For a two-pole, 60 Hz induction motor of 2.05 N·m we need the iron of the rotor. It turns at about 3,440 rpm in a stator of 58 mm bore, 85 mm long, with 18 slots. The stator is centred well enough for a 0.3 mm air gap.

The core is shrunk on a stainless shaft with a seat of 20.04 mm, against a collar at the lower end of the stator. An aluminium cage is then a fixed part of it: the melt is cast through the core before it goes on the shaft. The cage needs at least 500 mm² of bars in total, and no metal may escape into the air gap. Torque should be smooth. 6,000 a year.

Alternating flux calls for thin sheet, so the core is a stack of stamped M400-50A, 85 mm long like the stator. The outside is 57.4 mm for the 0.3 mm gap, ground after casting.

Sixteen slots of 7.5 × 5.3 mm give 16 × 33.7 = 539 mm² of bar. They sit on a radius of 24.5 mm and are closed, with 0.45 mm of iron outside them that keeps the melt in. At least 3.8 mm of iron is left between neighbours for the flux.

The stack is twisted by 20° from end to end. That is one pitch of the 18 stator slots, so each bar passes a slot mouth gradually and the torque ripples less.

The bore is 20 mm, 0.04 mm smaller than the seat. Even 10 MPa of grip over 5,340 mm² with a friction of 0.1 would hold 53 N·m, so no key is needed. At 300 °C the bore opens by about 0.07 mm and drops over the shaft.

CAD program (FreeCAD, mm):

```python
"""Rotor core."""

import FreeCAD as App
import Part
from FreeCAD import Vector

CORE_L = 85
ROTOR_SEAT_D = 20
BORE_R = 29
AIR_GAP = 0.3
BARS = 16
BAR = (7.5, 5.3)
BAR_R = 24.5
SKEW = 20
SKEW_STEPS = 10
UP = Vector(0, 0, 1)


def make_ring(inside, outside, height):
    return Part.makeCylinder(outside / 2, height).cut(Part.makeCylinder(inside / 2, height))


def slot(length, width, x):
    r = width / 2
    x0 = x - length / 2 + r
    x1 = x + length / 2 - r
    a, b = Vector(x0, -r, 0), Vector(x1, -r, 0)
    c, d = Vector(x1, r, 0), Vector(x0, r, 0)
    return Part.Wire([
        Part.LineSegment(a, b).toShape(),
        Part.Arc(b, Vector(x1 + r, 0, 0), c).toShape(),
        Part.LineSegment(c, d).toShape(),
        Part.Arc(d, Vector(x0 - r, 0, 0), a).toShape(),
    ])


def rotor_bars():
    profile = slot(*BAR, BAR_R)
    sections = []
    for i in range(SKEW_STEPS + 1):
        t = i / SKEW_STEPS
        sections.append(profile.rotated(Vector(), UP, SKEW * t).translated(UP * (CORE_L * t)))
    bar = Part.makeLoft(sections, True)
    return [bar.rotated(Vector(), UP, 360 / BARS * i) for i in range(BARS)]


stock = 0

core = make_ring(ROTOR_SEAT_D - 2 * stock, 2 * (BORE_R - AIR_GAP + stock), CORE_L)
core = core.cut(rotor_bars())

result = core
Part.show(result)
```
